Inside a wall printer's carriage, a NEMA 17 stepper with a built-in lead screw pushes the print head toward the wall, and this part fixes the motor to the carriage's side plate. From the middle of the motor's face, which has a 22 mm pilot 2 mm high and M3 threads 31 mm square, the side plate lies 34 mm to one side, parallel to the screw; its two M4 threads are 22 mm forward of the face and 22 mm apart. The thrust reaches 200 N either way, and the screw has to find its own line, because its nut sits on a slide that is already fixed; 200 a year.

The motor's face and the side plate stand square to each other, so this is an angle with one bend, laser cut from 3 mm S235 and zinc plated.

The nut's position is settled by the slide, so the motor must be free to move to it before it is tightened. The pilot hole is 23 mm for the 22 mm pilot, and the M3 screws pass through 4.5 mm holes under wide washers. That lets the motor shift 0.5 mm any way.

Thrust acts 34 mm from the side plate and tries to peel the leg off. The worst section runs through the two mounting holes, where 35 mm of the 44 mm width is left: 200 x 34 / (35 x 3² / 6) = 130 MPa, of 235. In 2 mm sheet it would be 291 MPa. The leg is 31 mm long, so 9 mm lies beyond the screws to bear on the plate.

The part in FreeCAD (millimetres):

```python
"""Gap motor bracket."""

import math
import FreeCAD as App
import Part
from FreeCAD import Vector

X, Y, Z = Vector(1, 0, 0), Vector(0, 1, 0), Vector(0, 0, 1)


def grid(xs, ys, zs):
    """Every point with one of these x, y and z."""
    xs, ys, zs = (v if isinstance(v, (tuple, list)) else (v,) for v in (xs, ys, zs))
    return [Vector(x, y, z) for x in xs for y in ys for z in zs]


def pair(middle, pitch):
    return (middle - pitch / 2, middle + pitch / 2)


def moved(points, by):
    return [p + by for p in points]


CLEAR = {3: 3.4, 4: 4.5, 5: 5.5, 6: 6.6, 8: 9}
WIDE = 60
MAST_X = 230
MAST_FACE = MAST_X - WIDE / 2
GUIDE_H = 28
CARRIAGE = Vector(32, 305, 1485)
HOOD_W = MAST_FACE - GUIDE_H - CARRIAGE.x
PLATE_T = 8
PLATE_X = HOOD_W - PLATE_T
SCREW_AT = Vector(98, 45, -39)
NEMA, NEMA_HOLES, NEMA_PILOT, BRACKET_T = 42, pair(0, 31), 22, 3  # NEMA 17
BRACKET_SCREWS = grid(PLATE_X, SCREW_AT.y + 22, pair(SCREW_AT.z, 22))


def holes(points, way, d, depth):
    return [Part.makeCylinder(d / 2, depth, p, way) for p in points]


def make_gap_motor_bracket():
    """From the middle of the motor's face."""
    seat = PLATE_X - SCREW_AT.x
    t, height = BRACKET_T, 31
    left, low = -NEMA / 2 - 1, -NEMA / 2 - 1

    # A square bend of inner radius t
    bend = Vector(seat - 2 * t, 2 * t, low)
    diagonal = (X - Y) * math.sqrt(0.5)
    outer = Part.Arc(bend - Y * (2 * t), bend + diagonal * (2 * t), bend + X * (2 * t))
    inner = Part.Arc(bend + X * t, bend + diagonal * t, bend - Y * t)
    leg = Part.makePolygon([
        bend + X * (2 * t),
        Vector(seat, height, low),
        Vector(seat - t, height, low),
        bend + X * t,
    ])
    plate = Part.makePolygon([
        bend - Y * t,
        Vector(left, t, low),
        Vector(left, 0, low),
        bend - Y * (2 * t),
    ])
    profile = Part.Wire([outer.toShape()] + leg.Edges + [inner.toShape()] + plate.Edges)
    piece = Part.Face(profile).extrude(Z * (NEMA + 2))

    cuts = holes([Vector(0, 0, 0)], Y, NEMA_PILOT + 1, BRACKET_T)  # wide, so that the screw finds its nut
    cuts += holes(grid(NEMA_HOLES, 0, NEMA_HOLES), Y, CLEAR[4], BRACKET_T)
    cuts += holes(moved(BRACKET_SCREWS, SCREW_AT * -1), X * -1, CLEAR[4], BRACKET_T)
    return piece.cut(cuts)


result = make_gap_motor_bracket()
Part.show(result)
```
